Design the hollow post that carries a flow meter's flameproof case above its pipe and leads the wires up. Heights start at the lower seam.

- At 0 it is butt welded to a boss, 25.4 mm outside and 19.4 mm bore.
- A 15 mm sensor head is welded inside at 3 mm; its 11.9 mm pilot goes 2 mm further up.
- The case's neck begins at 76 mm: a plain mouth 25.2 mm across and 5.5 mm deep, then M24 × 1.5 to 15.5 mm deep. It seals on a 21 × 2.5 O-ring and is aimed within half a turn either way.
- A 15.5 mm tall M24 × 1.5 nut below locks it at 60 N·m and must run down first.
- The top 20 mm holds cast resin, a flame barrier against 10 bar.
- 300 N may pull sideways at 208 mm.
- Mark the flow direction permanently; nothing may rust. 1,500 a year.

Nearly everything is round, so it is turned from weldable 316L bar.

The lower end is recessed to 19.4 mm for 3 mm, giving a 3 mm wall to match the boss and a face for the head. A 0.6 mm lip outside melts into the seam's crown. At this section the side pull gives 62 N·m / 1,061 mm³ = 59 MPa.

The M24 thread is interrupted by the O-ring's groove, 21 mm at its root, which also serves as the upper thread's relief. About 6 mm of thread stays free below the nut for running it down. Two flats 24 mm across take a spanner against the 60 N·m; the flow arrow is milled 0.2 mm deep in one.

The 12 mm bore opens to 14 mm for the resin. A 16 mm groove keys it and leaves 145 mm² at the O-ring's groove: the nut's 12.5 kN gives 86 MPa, the pull up to 63 more. That needs a test.

The model, in build123d:

```python
"""Stem. Its lip melts into the crown of the seam with the boss."""

from build123d import *

SEAM_LIP = 0.6
SEAM_BORE, SEAM_RELIEF = 19.4, 3  # boss and stem butt with equal walls, thin enough to be fused right through
STEM_D, STEM_L, STEM_AF, FLAT_FROM = 25.4, 51, 24, 28.5
NECK_THREAD, THREAD_BARE, RUN_OUT_D = 24, 9.5, 22
STEM_IN, STEM_BORE = 16, 12
ARROW_Z, ARROW_L, ARROW_BARB, ARROW_W, ARROW_DEPTH = 39, 6.5, 2, 25.4 / 32, 0.2  # flow arrow on the rear flat
POT_D, POT_L, POT_KEY_D, POT_KEY_W = 14, 20, 16, 3  # flame barrier
PITCH = 1.5
GROOVE_W = 3.15
GROOVE_DEPTH = 1.5
HEX_H = 10.5
COLLAR_H = 5
NUT_H = HEX_H + COLLAR_H
STEM_TOP = STEM_L + THREAD_BARE + NUT_H + STEM_IN
GROOVE_Z = STEM_TOP - STEM_IN + PITCH
UP = (Align.CENTER, Align.CENTER, Align.MIN)
SIDES = (-1, 1)
ARROW_ENDS = [(-ARROW_L / 2, 0), *[(ARROW_L / 2 - ARROW_BARB, side * ARROW_BARB) for side in SIDES]]


def half_section(points):
    """The section of a round piece through (r, z) corners; a third number rounds that corner."""
    with BuildSketch(Plane.XZ) as section:
        Polygon(*[p[:2] for p in points], align=None)
        for r, z, radius in (p for p in points if len(p) == 3):
            fillet(section.vertices().sort_by_distance((r, z, 0))[0], radius)
    return section.sketch


def sealed_thread(d, length, shoulder):
    """A male thread from its tip to its shoulder, with the O-ring's groove as its relief."""
    r, root = d / 2, d / 2 - GROOVE_DEPTH
    corners = [(r - 1, length), (r, length - 1), (r, GROOVE_W), (root, GROOVE_W), (root, 0)]
    return [(x, shoulder + z) for x, z in corners]


STEM_THREAD = sealed_thread(NECK_THREAD, STEM_TOP - GROOVE_Z, GROOVE_Z)
STEM_BARREL = [(STEM_D / 2 - 1, STEM_L), (STEM_D / 2, STEM_L - 1), (STEM_D / 2, 2 * SEAM_LIP), (STEM_D / 2 + SEAM_LIP, SEAM_LIP), (STEM_D / 2 + SEAM_LIP, 0)]

nut_thread = [(NECK_THREAD / 2, GROOVE_Z), (NECK_THREAD / 2, STEM_L + GROOVE_W), (RUN_OUT_D / 2, STEM_L + GROOVE_W), (RUN_OUT_D / 2, STEM_L)]
with BuildPart() as stem:
    revolve(half_section([(0, STEM_TOP), *STEM_THREAD, *nut_thread, *STEM_BARREL, (0, 0)]), Axis.Z)
    Cylinder(SEAM_BORE / 2, SEAM_RELIEF, align=UP, mode=Mode.SUBTRACT)
    with Locations((0, 0, STEM_TOP)):
        CounterBoreHole(STEM_BORE / 2, POT_D / 2, POT_L)
    with Locations((0, 0, STEM_TOP - POT_L / 2)):
        Cylinder(POT_KEY_D / 2, POT_KEY_W, mode=Mode.SUBTRACT)
    with Locations(*[(0, side * (STEM_AF + STEM_D) / 2, FLAT_FROM) for side in SIDES]):  # wrench flats
        Box(STEM_D, STEM_D, STEM_L - FLAT_FROM, align=UP, mode=Mode.SUBTRACT)
    with BuildSketch(Plane((0, STEM_AF / 2, ARROW_Z), x_dir=(1, 0, 0), z_dir=(0, -1, 0))):
        for x, z in ARROW_ENDS:
            SlotCenterPoint(((x + ARROW_L / 2) / 2, z / 2), (x, z), ARROW_W)
    extrude(amount=ARROW_DEPTH, mode=Mode.SUBTRACT)

result = stem.part
```
